- One link must hold open both the heavy roof covers and the doors of an outdoor cabinet.
- It turns on a lug and slides in a slotted guide. Both are 8 mm plates in one plane, and the link runs beside them. Lug hole 10.2 mm, slot 10.4 mm wide.
- Datum: the hinge axis, x along the slot, y across it.
- Cover: slot line at y = -48, from x = 327 to 567. Lug hole at (230, -16) shut and (112, 202) at 65°.
- Door: slot line at y = -7, from x = 271 to 511. Lug hole at (160, -15) shut and (-13, 160) at 100°.
- The sliding pin must meet the slot's near end at full opening. There a pawl on the cover's guide, or a notch in the door's, keeps it from sliding back.
- Load: 0.45 kN from a cover's weight; allow 3 kN with a gust.
- Outdoors, under the covers. 240 a year.

Both openings give the same length. From (112, 202) to the slot's end at (327, -48) is 330 mm, and the door gives 330 mm too. One part therefore serves all six places.

It is a flat bar, 25 x 8 mm with round ends, laser cut from S235 and zinc plated. Each end is tapped M8 for a 10 mm shoulder screw, which turns in the lug or slides in the slot. The 8 mm thickness is there for this thread.

The bar runs beside the plates, so the load is about 8.5 mm off its middle. At 3 kN that bends it with 25 N·m. Across a tapped hole, 17 x 8 mm remain, and the stress is 141 + 22 = 163 MPa against a yield of 235 MPa. Buckling starts near 20 kN.

The model, in CadQuery:

```python
"""Stay. The origin is the centre of the hole at the lug, on the face toward the plates;
x runs to the sliding pin, and the bar lies below z = 0."""

import cadquery as cq

STAY_L = 330
STAY_W = 25
STAY_T = 8

stay = (
    cq.Workplane("XY")
    .pushPoints([(STAY_L / 2, 0)])
    .slot2D(STAY_L + STAY_W, STAY_W)
    .pushPoints([(0, 0), (STAY_L, 0)])
    .circle(4)
    .extrude(-STAY_T)
)

result = stay
```
